All sensor leads of an underwater vehicle enter its electronics housing through one end, and this part closes that end against 15 bar of sea water. It seats on a flange 190 mm across with a 154 mm bore, which has six M4 threads on a 172 mm circle and a sealing ring in its face just inside them. It must take twelve bulkhead connectors and a depth sensor, each with an M10 thread and a hexagon 16 mm across flats that is turned with a spanner. It also takes a zinc anode, 22 mm across, on an M5 screw. A small switch bracket needs two M4 threads, 18 mm apart and 68 mm above the axis. The end is opened for service. Six a year.

A flat disc seals thirteen fittings on one plane, so I turn the cap from 6061-T6 bar, drill it and hard anodise it. The oxide insulates, so the anode's thread and a 20 mm spot round it are masked and stay bare: the zinc protects only metal that it touches.

It is 10 mm thick, plus a 4 mm step of 153.7 mm that centres it in the flange. Over the bore that makes 14 mm. As a freely supported plate at 15 bar it has 1.24 x 1.5 x (77/14)² = 56 MPa in the middle. The closest row of ports has 10 mm holes at 24 mm pitch. Even at the centre, that row would raise the average to 56 x 24 / 14 = 96 MPa, against a yield near 270.

Ports are at least 24 mm apart, which leaves over 5 mm between hexagon corners, and all lie within the centring step. The threads for anode and bracket are blind and leave more than 3 mm of metal, so they need no seal. The M4 cap screws sit in counterbores 4.5 mm deep, outside the flange's ring.

The model, in CadQuery:

```python
"""Fore cap. Its seat on the flange is z = 0, on the housing's axis; z points out into the water, and y is up on the vehicle."""

import cadquery as cq

TUBE_D = 190
FLANGE_BORE = 154
CAP_T = 10
PILOT = 4
CAP_PCD = 172
CAP_SEAT = 4.5
FORE_PORTS = {"sonar": (0, -40), "log": (25, -40), "down camera": (-25, -40), "right array": (50, -40), "left array": (-50, -40),
              "right lamp": (45, -14), "left lamp": (-45, -14), "camera": (0, 26), "mast": (24, 26), "modem": (-24, 26),
              "key": (0, 50), "payload": (-50, 26)}
DEPTH_PORT = (50, 26)
KEY_SCREWS = [(9, 68), (-9, 68)]
ANODE = (0, -7)
PITCH = {4: 0.7, 5: 0.8}
CLEAR = {4: 4.5}


def tap(body, points, d, depth):
    """Blind threads, drilled three pitches deeper."""
    return (
        body.pushPoints(points).hole(d, depth)
        .pushPoints(points).hole(round(d - PITCH[d], 1), depth + 3 * PITCH[d])
    )


def cap_profile():
    """The half section, from (radius, z) corners."""
    r, pilot, edge = TUBE_D / 2, FLANGE_BORE / 2 - 0.15, 1.5
    return [(0, CAP_T), (r - edge, CAP_T), (r, CAP_T - edge), (r, 0), (pilot, 0), (pilot, 0.5 - PILOT), (pilot - 0.5, -PILOT), (0, -PILOT)]


BLIND = 8  # drilled with a flat end, a blind hole leaves 3 mm of the cap or more

piece = (
    cq.Workplane("XZ")
    .polyline(cap_profile()).close()
    .revolve(360, (0, 0), (0, 1))
    .copyWorkplane(cq.Workplane("XY", origin=(0, 0, CAP_T)))
    .polarArray(CAP_PCD / 2, 0, 360, 6)
    .cboreHole(CLEAR[4], 8, CAP_SEAT)
    .pushPoints([*FORE_PORTS.values(), DEPTH_PORT])
    .hole(10)
)
piece = tap(piece, KEY_SCREWS, 4, BLIND)
piece = tap(piece, [ANODE], 5, BLIND)

result = piece
```
